- Fixed pivot for the foot of a scissor lift's arm, beside a tray wall.
- Datum: the wall's outer face, outward positive.
- Wall: steel, 9.53 thick, with a 12 mm hole, chamfered 0.5 at both ends. A cap 25 across, with a countersunk M5 × 14 screw, is drawn against its inner face.
- Arm: turns on a flanged bronze bush with a PTFE lining, bore 16 and 17 long, that starts 0.2 from the wall. It should keep a few tenths of end play.
- Load: up to 1.1 kN across the pin at the middle of the bush. The arm swings 35° at each lift.
- Dry, dusty indoor air, no regular greasing.
- 400 a year. It has to be fitted from outside.

A lined bush lasts only on a hard, smooth journal, so the pin is turned from C45, induction hardened and ground there, and zinc plated elsewhere.

The journal is 15.96, 0.04 under the bush, and 17.4 long. That gives the arm 0.4 of end play between the wall and a 25 mm head. A relief 1.1 wide beside the head lets the grinding wheel run out.

A shoulder then steps down to 11.96 for the wall's hole. This stud is 0.6 shorter than the wall is thick, so the cap pulls the shoulder hard against the steel and the pin can't work loose in its hole.

The load acts 8.7 outside the wall and bends the stud's root with 9.6 N m. With the M5 thread taken out of the section, that is 59 MPa, which C45 carries easily. A 0.5 mm fillet softens the step.

The part in CadQuery (millimetres):

```python
"""Lower pin. z = 0 is the head's inner face and z points inward, so the wall's outer face lies at z = 17.4."""

from math import radians, tan
import cadquery as cq

PITCH = {2.5: 0.45, 3: 0.5, 4: 0.7, 5: 0.8, 6: 1, 8: 1.25, 12: 1.75}
TAP_DRILL = {2.5: 2.05, 3: 2.5, 4: 3.3, 5: 4.2, 6: 5, 8: 6.8, 12: 10.2}
LEAD_IN, ROOT_R = 0.5, 0.5
BASE_W = 284
WALL_T = 9.53
WALL_OUT = BASE_W / 2
WALL_IN = WALL_OUT - WALL_T
PIN_D = 16
PIN_PLAY = 0.04
HEAD_D = 25
HEAD_T = 3
RELIEF_W = 1.1
RELIEF_D = 15.4
BUSH_L = 17
END_PLAY = 0.2
STUD_D, STUD_SHORT, PIN_TAP = 12, 0.6, 12
OUTER_Y = WALL_OUT + END_PLAY
OUTER_END = OUTER_Y + BUSH_L + END_PLAY


def drilled(z, d, depth):
    """A blind hole that ends in the drill's point."""
    point = d / 2 / tan(radians(59))
    return (
        cq.Workplane("XZ")
        .polyline([(0, z), (d / 2, z), (d / 2, z - depth), (0, z - depth - point)])
        .close()
        .revolve(360, (0, 0, 0), (0, 1, 0))
    )


def tap_hole_depth(size, depth):
    return depth + 1.7 * PITCH[size]


def tapped(body, z, size, depth):
    return body.cut(rod(size, z - depth, z)).cut(drilled(z, TAP_DRILL[size], tap_hole_depth(size, depth)))


def rod(d, z0, z1):
    return cq.Workplane("XY", origin=(0, 0, z0)).circle(d / 2).extrude(z1 - z0)


def journal(length, stock):
    """A head under z = 0 and a hardened, ground shank, with a relief for the wheel between them. Stock is what grinding takes off each side."""
    d = PIN_D - PIN_PLAY + 2 * stock
    head = rod(HEAD_D, -HEAD_T, 0).faces("<Z").edges().chamfer(LEAD_IN)
    shank = rod(d, RELIEF_W, length).faces(">Z").edges().chamfer(LEAD_IN + stock)
    return head.union(rod(RELIEF_D, 0, RELIEF_W)).union(shank)


def make_lower_pin(stock=0):
    shoulder, end = OUTER_END - WALL_OUT, OUTER_END - WALL_IN - STUD_SHORT
    stud = rod(STUD_D - PIN_PLAY, 0, end).faces(">Z").edges().chamfer(LEAD_IN)
    pin = (
        journal(shoulder, stock)
        .union(stud)
        # the stud's root: the lower of the two rims with the stud's full diameter
        .edges("%CIRCLE")
        .edges(cq.selectors.RadiusNthSelector(1))
        .edges("<Z")
        .fillet(ROOT_R)
    )
    return tapped(pin, end, 5, PIN_TAP)


result = make_lower_pin()
```
